On top of a cardboard toy arm's forearm, a string and a rubber band run side by side. They need a small upright guide that keeps them apart. A child fits it by hand, without glue.

Datum: the middle of the guide's foot, on the forearm's top face; x across the forearm, z up.

The forearm's top is one ply of 1.5 mm, 31.5 mm wide, with a slit 10.2 x 1.7 mm across the middle. The space under it is open to a finger from the rear. The string is 0.8 mm thick and passes at x = −7, close to the surface. The band's two strands, 1.1 mm each, pass at x = 7. After the guide the string heads for a slot 18 mm further on and 1.5 mm further out. Its pull is at most 20 N, so the sideways force stays under 2 N. Make 20,000 a year.

The force is small: 20 × 1.5 / 18 = 1.7 N sideways. One ply of 1.5 mm card carries it, cut by a steel-rule die.

The slit is only one ply wide, so a tab with ears on both sides would not pass it. The guide has a plain tongue 10 mm wide with a crease. The tongue goes through straight, and a finger then folds it over under the top. It is folded by 98°, a little past square, which brings its tip to 0.15 mm under the board. The guide can lift by that much before the tip holds it. The flutes run into the tongue, which keeps it stiff while it is pushed through.

The two eyes are 4 mm wide, at ±7 mm, and open at the foot. String and band therefore lie low, near the forearm's surface. The plate is as wide as the forearm at its foot, and stands 13 mm high with rounded top corners.

CAD program (CadQuery, mm):

```python
"""Guide plate, drawn lying down: x across the forearm, y up from its top face (the brief's z), z along the arm toward the string's slot, from the plate's rear face."""

from math import cos, radians, sin
import cadquery as cq

T = 1.5
CREASE_R = T  # inside radius of every fold
FOLD = CREASE_R + T  # from a fold's outer corner to where the flat begins
PLAY = 0.25  # between plies that move on each other
NECK_PLAY = 0.5
TAPER, TAPER_L = 1, 2.5  # lead-in of a plain tab
EYE_D = 4  # width of the eyes for the string and the rubber band
BOOM_W = 28
SIDE_X = BOOM_W / 2 + PLAY + T  # half the forearm's width
GUIDE_H = 13
GUIDE_TOP_W = 25
GUIDE_R = 5
GUIDE_EYES, GUIDE_EYE_H = 7, 2
GUIDE_LOCK_W, GUIDE_FOOT_L, GUIDE_FOOT_FOLD = 10, 6, 98  # the foot is folded until its tip lies 0.15 under the forearm's top ply

root = NECK_PLAY - T


def at(radius, turn):
    """A point (y, z) of the foot's fold."""
    a = radians(turn)
    return root - radius * sin(a), FOLD - radius * cos(a)


# the plate, with its eyes open at the bottom
guide = (
    cq.Workplane("XY")
    .polyline([(-SIDE_X, 0), (SIDE_X, 0), (GUIDE_TOP_W / 2, GUIDE_H), (-GUIDE_TOP_W / 2, GUIDE_H)])
    .close()
    .extrude(T)
    .edges("|Z")
    .edges(">Y")
    .fillet(GUIDE_R)
)
eyes = (
    cq.Workplane("XY")
    .pushPoints([(-GUIDE_EYES, GUIDE_EYE_H / 2), (GUIDE_EYES, GUIDE_EYE_H / 2)])
    .slot2D(GUIDE_EYE_H + EYE_D, EYE_D, 90)
    .extrude(T)
)
neck = cq.Workplane("XY").box(GUIDE_LOCK_W, -root, T, centered=(True, False, False)).translate((0, root, 0))

# the foot's fold
fold = (
    cq.Workplane("YZ")
    .moveTo(*at(FOLD, 0))
    .threePointArc(at(FOLD, GUIDE_FOOT_FOLD / 2), at(FOLD, GUIDE_FOOT_FOLD))
    .lineTo(*at(CREASE_R, GUIDE_FOOT_FOLD))
    .threePointArc(at(CREASE_R, GUIDE_FOOT_FOLD / 2), at(CREASE_R, 0))
    .close()
    .extrude(GUIDE_LOCK_W / 2, both=True)
)

# the foot: a plain tab along -y of its plane, with a lead-in
inward = (0, sin(radians(GUIDE_FOOT_FOLD)), cos(radians(GUIDE_FOOT_FOLD)))
half = [
    (GUIDE_LOCK_W / 2, 0),
    (GUIDE_LOCK_W / 2, TAPER_L - GUIDE_FOOT_L),
    (GUIDE_LOCK_W / 2 - TAPER, -GUIDE_FOOT_L),
]
foot = (
    cq.Workplane(cq.Plane(origin=(0, *at(FOLD, GUIDE_FOOT_FOLD)), xDir=(1, 0, 0), normal=inward))
    .polyline(half + [(-x, y) for x, y in half[::-1]])
    .close()
    .extrude(T)
)

result = guide.cut(eyes).union(neck).union(fold).union(foot)
```
